The camera, transmitter and battery of a small quadcopter ride in a pod of about 100 g. Your part carries it and keeps out rotor vibration, near 700 Hz in the hover. At full thrust the pod presses down with 2 N and may nod by 2° at most; the camera overhangs the front.

Datum: aircraft centre, nose towards -y, z from the guard plate's upper face. Screws fix your part to the guard at (±20.6, ±15), and to the pod floor, whose underside is at z = 3, at (±7.75, -20.3) and (±21, 8.3). No hard part may bridge the two. Each M2 screw has a metal bush: 3.2 mm across, 2 mm long, with a flange of 4.5 x 0.5 mm under the screw's head. The floor has 1.8 mm locating holes at (±17.2, 8.3). Screw heads are 3.8 mm across and 1 mm high. The guard is open under the pod's screws, to at least 2.9 mm from their axes, so their heads may hang below z = 0. The floor leaves the guard's screws uncovered; its edge passes 3.6 mm from the axes of the rear two. Stay outside 46.6 mm circles round (±36.35, ±36.35), where propellers turn. 300 a year.

Isolation and a limit on nod pull against each other, so I use rubber, but a hard one: EPDM at 90 Shore A. One compression-moulded piece keeps all eight fixing points in place.

Four lobes, 6.8 mm across, stand on the guard, and four 6 mm pads meet the floor. Beams between them run from z = 0.5 to 2.6, so they touch neither plate and can flex. The front beams are 5.6 mm wide and the others 3.6, because the camera's weight hangs in front and the front beams are twice as long as the rear ones.

The holes are 3 mm, so the rubber grips the 3.2 mm bushes. Under each flange lies 2.2 mm of rubber against 2 mm of bush: the screw squeezes it by 0.2 mm and then clamps on metal. Two pegs, 1.8 mm across, locate the floor. The lobes are trimmed where they would enter the propeller circles. The rear ones also rise 0.4 mm past the floor's underside, close to its edge. That sets their size: at 7.4 mm across they would lap the edge by 0.1 mm, and 6.8 mm leaves a gap of 0.2 mm. Nod and damping must be measured on a loaded pod.

The model, in CadQuery:

```python
"""Pod cradle. Four lobes stand on the guard, four pads carry the pod, and soft beams that touch neither plate lie between them."""

import math

import cadquery as cq

OUTLINE = 125.7
RING_OD, RING_ID = 53, 46.6
ROTOR = (OUTLINE - RING_OD) / 2  # each rotor axis from the centre, in x and in y
INNER_POST = (20.6, 15)  # the guard's screws, through the lobes
FRONT_POST, REAR_POST = (7.75, -20.3), (21, 8.3)  # the pod's posts
CRADLE_H = 3
LOBE_D, LOBE_H, SEAT_D, PAD_POD_D = 6.8, 3.4, 4.7, 6  # the pod floor's edge passes 3.6 from the rear lobes' axes
BUSH_L = 2
BUSH_SQUEEZE = 0.2
BUSH_HOLE = 3
PILOT, PILOT_LUG_W = (17.2, REAR_POST[1]), 3  # two pegs of the cradle locate the floor
BEAM_Z, BEAM_H, FRONT_BEAM_W, SIDE_BEAM_W = 0.5, 2.1, 5.6, 3.6
PEG_L = 1.2
PEG_HOLE = 1.8


def pair(p):
    return [(p[0], p[1]), (-p[0], p[1])]


def four(p):
    return pair(p) + pair((p[0], -p[1]))


def cylinders(points, d, z, h):
    return cq.Workplane("XY", origin=(0, 0, z)).pushPoints(points).circle(d / 2).extrude(h)


ROTORS = [(ROTOR, -ROTOR), (-ROTOR, -ROTOR), (-ROTOR, ROTOR), (ROTOR, ROTOR)]
LOBES = four(INNER_POST)
POD_POSTS = pair(FRONT_POST) + pair(REAR_POST)

front_lobe, grip = (INNER_POST[0], -INNER_POST[1]), BUSH_L + BUSH_SQUEEZE
beams = [(FRONT_POST, front_lobe, FRONT_BEAM_W), (front_lobe, REAR_POST, SIDE_BEAM_W), (REAR_POST, INNER_POST, SIDE_BEAM_W), ((0, FRONT_POST[1]), FRONT_POST, SIDE_BEAM_W)]

cradle = cq.Workplane("XY")
for a, b, width in beams:
    for p, q in zip(pair(a), pair(b)):
        angle = math.degrees(math.atan2(q[1] - p[1], q[0] - p[0]))
        cradle = cradle.union(
            cq.Workplane("XY", origin=((p[0] + q[0]) / 2, (p[1] + q[1]) / 2, BEAM_Z))
            .slot2D(math.dist(p, q) + width, width, angle)
            .extrude(BEAM_H)
        )

lugs = (
    cq.Workplane("XY", origin=(0, 0, CRADLE_H))
    .pushPoints(pair(((PILOT[0] + REAR_POST[0]) / 2, PILOT[1])))
    .slot2D(REAR_POST[0] - PILOT[0] + PILOT_LUG_W, PILOT_LUG_W)
    .extrude(-grip)
)
pegs = cylinders(pair(PILOT), PEG_HOLE, CRADLE_H, PEG_L).faces(">Z").edges().chamfer(0.3)

cradle = (
    cradle.union(cylinders(LOBES, LOBE_D, 0, LOBE_H))
    .faces(">Z")
    .edges()
    .fillet(0.4)
    .cut(cylinders(ROTORS, RING_ID, 0, LOBE_H))  # keeps the lobes out of the propeller circles
    .union(cylinders(POD_POSTS, PAD_POD_D, CRADLE_H, -grip))
    .union(lugs)
    .union(pegs)
    .cut(cylinders(LOBES, SEAT_D, grip, LOBE_H))
    .cut(cylinders(POD_POSTS, SEAT_D, CRADLE_H - grip, -CRADLE_H))  # seats of the pod's bushes
    .cut(cylinders(LOBES + POD_POSTS, BUSH_HOLE, -1, LOBE_H + 2))
)

result = cradle
```
